Between a crane's load and the toothed ring of its slewing drive goes a plate that closes the drive's front and passes on 48 kN m of holding torque and 71 kN m of tilt. Measured forward from the ring's front face, the housing's worm tube reaches 10 mm, and the load must sweep clear of it; the plate centres in the ring's 345 mm bore, where a seal begins 6 mm behind that face, and turns inside a housing opening of 218 mm radius. Eighteen M16 screws at 20° on 390 mm, and one for a lifting eye, pass through into the ring, three M6 screws hold the plate until the load is fitted, and a rubber seal with a 4.6 mm thick foot must grip its edge and reach a land 7 mm forward; 1,000 a year, outdoors.

The M16 screws clamp the plate flat between load and ring, so it works mainly in compression and friction. S355 plate is enough, turned on all faces and then drilled.

Its 12 mm thickness puts the output face 2 mm ahead of the worm tube. A spigot 4 mm long, with 0.08 mm play, centres it and stops 2 mm short of the seal in the ring's bore. The diameter of 433 mm leaves 1.5 mm to the housing all round.

The outer edge has a 4 mm square groove, into which the seal is stretched without glue or a clamp. The M16 holes are 17 mm. The M6 heads sink into 6.4 mm counterbores, so the load seats on a flat face.

CAD program (build123d, mm):

```python
"""Top plate. z runs back from the output face; the ring's front face is at z = 12."""

import math
from build123d import *

CHAMFER = 1
REGISTER_PLAY = 0.08
PLATE_D, PLATE_BORE, PLATE_T = 433, 340, 12
PLATE_SPIGOT = 4  # centres it in the outer ring
OUTPUT_R, OUTPUT_HOLE = 195, 17
OUTPUT_ANGLES = sorted([*range(10, 360, 20), 260])  # the odd one lets a lifting eye through to the ring's thread
PLATE_SCREW_ANGLES = (40, 160, 280)
PLATE_SCREW_SEAT = (6.6, 11, 6.4)  # hole, counterbore and its depth, for ISO 4762 M6
OUTER_BORE = 345
SEAL_FOOT = 4
OUTER_SEAL_Z = 2


def polar(radius, angle):
    return radius * math.cos(math.radians(angle)), radius * math.sin(math.radians(angle))


def circle_of(radius, angles, z):
    return [(*polar(radius, angle), z) for angle in angles]


def screw_seat(hole, counterbore, depth):
    return dict(radius=hole / 2, counter_bore_radius=counterbore / 2, counter_bore_depth=depth)


with BuildPart() as plate:
    with BuildSketch(Plane.XZ) as section:
        spigot, back = (OUTER_BORE - REGISTER_PLAY) / 2, PLATE_T + PLATE_SPIGOT
        Polygon((PLATE_BORE / 2, 0), (PLATE_D / 2, 0), (PLATE_D / 2, PLATE_T), (spigot, PLATE_T), (spigot, back), (PLATE_BORE / 2, back), align=None)
        chamfer(section.vertices().group_by(Axis.Y)[0], CHAMFER)
        chamfer(section.vertices().sort_by_distance((spigot, back, 0))[0], CHAMFER / 2)
        with Locations((PLATE_D / 2 - SEAL_FOOT, OUTER_SEAL_Z)):
            Rectangle(SEAL_FOOT, SEAL_FOOT, align=Align.MIN, mode=Mode.SUBTRACT)
    revolve(axis=Axis.Z)
    with Locations(*circle_of(OUTPUT_R, OUTPUT_ANGLES, 0)):
        Hole(OUTPUT_HOLE / 2)
    with Locations(*circle_of(OUTPUT_R, PLATE_SCREW_ANGLES, 0)), Locations(Rot(180, 0, 0)):
        CounterBoreHole(**screw_seat(*PLATE_SCREW_SEAT))

result = plate.part
```
